The thumb of this hand swings 90 degrees toward +y about an axis beside the palm, and this piece carries it. x runs along the axis, z toward the thumb, mm.

- Shaft: 4 mm, in bearing lugs whose faces leave x = −13.5 to −6 free. A 2.2 hole in its +y side, at x = −9.75, leads to the flat of the motor shaft inside.
- The lug from x = −6 to −3 has stop horns. One must meet this piece at z = 7.5, y = −6.5 to −4; the other at z = 7.5, y = 4 to 6.5 of this piece, at the far end of the swing.
- The motor, radius 5, lies on the axis from x = −0.5. Its clamp, radius 6.5, starts at x = 9.
- The thumb's seat rests on z = 18, with an M3 screw at x = 0.8 and a 2 mm dowel at (5.8, −3.3).
- Two 2 x 1 mm magnets on the hub trip switches: at x = −11.5 facing −y, at x = −8 facing −z.

Fingers press 10 N on the thumb, 114 mm from the axis. 25 a year, dry rooms.

The shaft is held at one place and the thumb stands at another, with a horned lug and the motor between them. So the carrier is a crank: a hub between the bearing lugs, a flat arm over the middle lug, and a post above the motor.

It is milled from 7075. The whole profile is cut and the bore reamed from one end; then the crank is cleared from above and below. The hub is 8.8 mm round and 6.5 mm long, 0.5 mm clear of each lug. The arm is 14 mm wide and 4 mm thick. Its underside at z = 7.5 lands on the horns and passes 2.5 mm over the motor. Under 10 N x 114 mm = 1.14 N m, the arm is twisted to about 18 MPa.

The post ends at x = 8, 1 mm before the motor's clamp. Its top has the M3 thread and the dowel hole. An M2 thread in the hub takes a set screw that passes through the shaft onto the motor's flat. Two shallow pockets hold the magnets.

The model, in CadQuery:

```python
"""Thumb carrier."""

import cadquery as cq

PITCH = {1.6: 0.35, 2: 0.4, 2.5: 0.45, 3: 0.5, 4: 0.7, 5: 0.8, 6: 1, 12: 1.5}
LEAD = 0.3  # lead-in chamfer
GLUE_GAP = 0.02
THUMB_BASE_L = 14
DOWEL_D = 2
DOWEL_SEAT = DOWEL_D + GLUE_GAP
MF84 = (4, 8, 3, 9.2)
MAGNET_D = 2
MAGNET_T = 1
THUMB_PIN_Z = 37
HUB_X, HUB_R, CARRIER_W, ARM_Z, NECK_X = (-13, -6.5), 4.4, 14, (7.5, 11.5), (-2, 8)
HUB_MAGNETS = (-11.5, -8)
SEAT_Z = (18, THUMB_PIN_Z - THUMB_BASE_L)
SEAT_SCREW_X = 0.8
SEAT_DOWEL = (5.8, -3.3)

half, (low, high) = CARRIER_W / 2, ARM_Z
side = [(HUB_R, 0), (HUB_R, 3.5), (half, low), (half, SEAT_Z[0])]

part = (
    cq.Workplane("YZ", origin=(HUB_X[0], 0, 0))
    .polyline(side + [(-y, z) for y, z in side[::-1]])
    .threePointArc((0, -HUB_R), (HUB_R, 0))
    .close()
    .extrude(NECK_X[1] - HUB_X[0])
)
part = part.edges("|X").filter(lambda e: abs(e.Center().z - 3.5) < 0.01).fillet(5)

below_arm = cq.Workplane("XY", origin=(HUB_X[1], 0, -CARRIER_W)).box(
    NECK_X[1] - HUB_X[1], 2 * CARRIER_W, low + CARRIER_W, centered=(False, True, False)
)
above_arm = cq.Workplane("XY", origin=(HUB_X[0], 0, high)).box(
    NECK_X[0] - HUB_X[0], 2 * CARRIER_W, SEAT_Z[0] - high, centered=(False, True, False)
)
part = part.cut(below_arm).cut(above_arm)

bore = cq.Workplane("YZ", origin=(HUB_X[0], 0, 0)).circle(MF84[0] / 2).extrude(HUB_X[1] - HUB_X[0])
part = part.cut(bore)
part = part.faces("<X").edges("%CIRCLE").edges(cq.selectors.RadiusNthSelector(0)).chamfer(LEAD)

cross_hole = cq.Workplane("XZ", origin=(sum(HUB_X) / 2, 0, 0)).circle(1).extrude(-HUB_R)
side_magnet = (
    cq.Workplane("XZ", origin=(HUB_MAGNETS[0], -HUB_R, 0))
    .circle((MAGNET_D + 0.1) / 2)
    .extrude(-(MAGNET_T + 0.1))
)
bottom_magnet = (
    cq.Workplane("XY", origin=(HUB_MAGNETS[1], 0, -HUB_R))
    .circle((MAGNET_D + 0.1) / 2)
    .extrude(MAGNET_T + 0.1)
)
part = part.cut(cross_hole).cut(side_magnet).cut(bottom_magnet)

# A tapped hole, drilled two pitches deeper than its thread.
seat = cq.Workplane("XY", origin=(0, 0, SEAT_Z[0]))
thread = seat.center(SEAT_SCREW_X, 0).circle(3 / 2).extrude(-6)
drill = seat.center(SEAT_SCREW_X, 0).circle((3 - PITCH[3]) / 2).extrude(-(6 + 2 * PITCH[3]))
dowel = seat.center(*SEAT_DOWEL).circle(DOWEL_SEAT / 2).extrude(-4)
part = part.cut(thread).cut(drill).cut(dowel)
part = part.faces(">Z").edges("%CIRCLE").edges(cq.selectors.RadiusNthSelector(0)).chamfer(LEAD)

result = part
```
